Once the coils of a 220 V motor are wound, each of the twelve stator slots still has an open mouth and a bare lane, 2.8 mm wide, between two coils of different phases. One part per slot, 240,000 a year, is to keep the phases apart and stop wire from reaching the rotor. From the shaft's axis, the 3 mm mouth ends at 32 mm; sloping shoulders behind it, lined with 0.25 mm film, widen to 8.7 mm at 33.6; the slot's bottom is at 44.6, lined likewise. The part goes in endwise through a gap of about 7 mm between the winding frames' horns, along a 60 mm core with liners 64 mm long, and is varnished in place.

Two jobs, one fold: a ridge fills the lane and two wings close the mouth. A stiff flat wedge would only do the second, and the phases would need another strip. Oriented polyester film, 0.25 mm thick, is stiff enough when folded to be pushed in from the end.

The ridge is 2.6 mm wide, so it slides through the 2.8 mm lane, and its two legs put 0.5 mm of film between the phases. It stops 0.2 mm short of the lined bottom and can't jam there.

The wings follow the slope of the shoulders and rest on the liner's lips. Across both they measure 6.6 mm, wider than the mouth but narrow enough for the gap between the horns. The wedge is as long as the liner, 64 mm, so the barrier covers the whole slot.

The part in build123d (millimetres):

```python
"""Slot wedge. Pushed into the lane between two coils after winding: its ridge parts the two phases, and its wings shut the slot."""

from math import cos, radians, tan
from build123d import *

SHEET_T = 0.5
SHEETS = 120
STACK_L = SHEET_T * SHEETS
TEETH, TOOTH_W = 12, 9
STATOR_BORE = 61.6
SLOT_MOUTH, SLOT_NECK, SLOT_SHOULDER, SLOT_BOTTOM, SLOT_R = 3, 32, 33.6, 44.6, 0.75
FILM_T, LINER_LIP = 0.25, 3  # liners and wedges are folded from oriented polyester film, class B
WEDGE_W, WEDGE_WING, WEDGE_R, WEDGE_PLAY = 2.6, 3.3, 0.5, 0.2
LINER_OVER = 2  # past each end of the core: with the film's thickness, about 2.3 of creepage from wire to iron
LINER_L = STACK_L + 2 * LINER_OVER
HALF_SLOT = 180 / TEETH


def slot_half_width(along, tooth=TOOTH_W):
    return along * tan(radians(HALF_SLOT)) - tooth / 2 / cos(radians(HALF_SLOT))


def slot_corners():
    """One slot, lying along X."""
    side = [(STATOR_BORE / 2 - 1, SLOT_MOUTH / 2), (SLOT_NECK, SLOT_MOUTH / 2),
            (SLOT_SHOULDER, slot_half_width(SLOT_SHOULDER), SLOT_R), (SLOT_BOTTOM, slot_half_width(SLOT_BOTTOM), SLOT_R)]
    return [(x, -y, *r) for x, y, *r in side] + side[::-1]


def liner_line():
    """The liner's outer face, which lies on the slot's walls, from lip to lip."""
    corners = [Vector(c[:2]) for c in slot_corners()[1:-1]]
    corners[0] = corners[1] + (corners[0] - corners[1]).normalized() * LINER_LIP
    corners[-1] = corners[-2] + (corners[-1] - corners[-2]).normalized() * LINER_LIP
    return corners


def wedge_line():
    """The wedge's face toward the rotor, from wing to wing; the wings lie on the liner's lips."""
    shoulder, lip = liner_line()[-2:]
    slope = (shoulder - lip).normalized()
    seat, leg = lip + Vector(slope.Y, -slope.X) * FILM_T, WEDGE_W / 2 - FILM_T
    side = [*(seat + slope * ((y - seat.Y) / slope.Y) for y in (WEDGE_WING, leg)), Vector(SLOT_BOTTOM - 2 * FILM_T - WEDGE_PLAY, leg)]
    return side + [Vector(corner.X, -corner.Y) for corner in side[::-1]]


line = wedge_line()
radius = WEDGE_R

with BuildPart() as film:
    with BuildSketch():
        with BuildLine():
            FilletPolyline(line, radius=radius)
            offset(amount=FILM_T, side=Side.LEFT)
        make_face()
    extrude(amount=LINER_L, dir=(0, 0, 1))

result = film.part
```
